Three insulating posts carry a motor's phase contacts through a metal cover into a sealed controller. Water must not follow them. Design the seal for one post.

- Cover: 1.5 mm thick, with a 9 mm hole. The holes are 12.4 mm apart.
- Post: 6.4 mm across, bevelled at its tip, entering from the motor's side. Its full diameter ends 0.6 mm above the cover's inner face.
- Room: 2.4 mm below the cover, 1.9 mm above it.
- The seal stays in the cover when the motor is unplugged, and must take the post again without being pushed out.
- Hose water, farm chemicals, heat from the motor.
- Output: 90,000 a year.

The seal has to hold itself in the sheet and stretch over a post again and again, so it is a soft silicone ring with a groove. It is compression moulded, with a split middle plate to form the groove.

The neck is 9 mm across and 1.5 mm wide, the size of the hole and the sheet. The bore is 5.8 mm. The 6.4 mm post pushes it out by 0.3 mm a side, which presses the neck against the hole's edge as well, so one squeeze seals both paths.

Lips of 11.2 mm overlap the sheet by 1.1 mm all round. They resist the post's push and pull, and leave 1.2 mm to the next grommet. Each is 1.5 mm thick, within the room on either side. Rounded rims help the lip through the hole, and a 0.5 mm chamfer at the lower end of the bore guides the post in.

The part in FreeCAD (millimetres):

```python
"""Phase grommet. Snaps into the cover, and seals on the post; drawn at its free size, with z = 0 on the cover's inner face."""

import FreeCAD as App
import Part
from FreeCAD import Vector

LID_T = 1.5
PHASE_GROMMET_R, PHASE_GROMMET_BORE_R, PHASE_HOLE_R, PHASE_GROMMET_LIP = 5.6, 2.9, 4.5, 1.5

lips = []
for z in (0, -LID_T - PHASE_GROMMET_LIP):
    lip = Part.makeCylinder(PHASE_GROMMET_R, PHASE_GROMMET_LIP, Vector(0, 0, z))
    lips.append(lip.makeFillet(0.5, [e for e in lip.Edges if isinstance(e.Curve, Part.Circle)]))

neck = Part.makeCylinder(PHASE_HOLE_R, LID_T, Vector(0, 0, -LID_T))
grommet = neck.multiFuse(lips).removeSplitter()
grommet = grommet.cut(Part.makeCylinder(PHASE_GROMMET_BORE_R, 10, Vector(0, 0, -5)))

bottom = -LID_T - PHASE_GROMMET_LIP
bore_edge = [
    e for e in grommet.Edges
    if isinstance(e.Curve, Part.Circle)
    and abs(e.Curve.Radius - PHASE_GROMMET_BORE_R) < 0.01
    and abs(e.CenterOfMass.z - bottom) < 0.01
]
grommet = grommet.makeChamfer(0.5, bore_edge)

result = grommet
Part.show(result)
```
